When a cleaning robot backs into its dock, a spring finger there presses on a metal contact on the robot's rear panel and passes 40 A for an hour. Each robot has two contacts, plus and minus, so 3,000 are needed a year. The contact lies flat on the outside of a plastic panel. From its centre, the panel has M4 screws 25 mm to each side, with heads 7.6 mm across, and the charging lead arrives from behind at the centre itself, through a 12 mm brass sleeve round an M6 stud. The finger is 8 mm wide and high, and may land up to 15 mm to either side of the centre and 6 mm up or down. It rubs at every docking, in damp air with traces of detergent.

The landing area sets the size. The finger covers 19 mm to each side of the centre; the screw heads begin at 25 − 3.8 = 21.2 mm, so it never rides on them. In height it needs 10 mm each way, and a 24 mm plate gives 12. With room for the screws the plate is 70 mm long.

I use copper, 2 mm thick. At the centre hole the section is (24 − 6) × 2 = 36 mm², so 40 A makes 1.1 A/mm² and next to no heat in the copper itself. The spot where the finger touches makes far more: each milliohm there gives 40² × 0.001 = 1.6 W, and the plate passes part of it to the plastic panel. That resistance hangs on the finger's force and on wear and dirt, so the plate's temperature after an hour at 40 A, with a worn and dirty face, is still to be measured against what the panel's plastic bears.

The 6 mm hole takes the stud, pressed in from the front. It draws the brass sleeve against the plate's flat back, and the current passes there. Two 4.5 mm holes, 50 mm apart, take the screws.

The flat blank is laser cut, so it needs no tool. Tumbling takes off the burrs, and 8 µm of nickel guards the face against tarnish and rubbing. Corners of 4 mm radius leave nothing sharp on the outside.

CAD program (build123d, mm):

```python
"""Charging contact."""

from build123d import *

CLEAR = {3: 3.4, 4: 4.5, 5: 5.5, 6: 6.6}
CONTACT = (70, 24, 2)


def drill(places, d, depth, back=0):
    """Holes that go from each place against its z axis."""
    add([Solid.make_cylinder(d / 2, depth + back, Plane(at).offset(-depth)) for at in places], mode=Mode.SUBTRACT)


def grid(at, across, up=0):
    return [at * Pos(u, v, 0) for u in {-across / 2: 0, across / 2: 0} for v in {-up / 2: 0, up / 2: 0}]


with BuildPart() as contact:
    with BuildSketch():
        RectangleRounded(*CONTACT[:2], 4)
    extrude(amount=CONTACT[2])
    drill(grid(Pos(0, 0, CONTACT[2]), 50), CLEAR[4], CONTACT[2])
    drill([Pos(0, 0, CONTACT[2])], 6, CONTACT[2])

result = contact.part
```
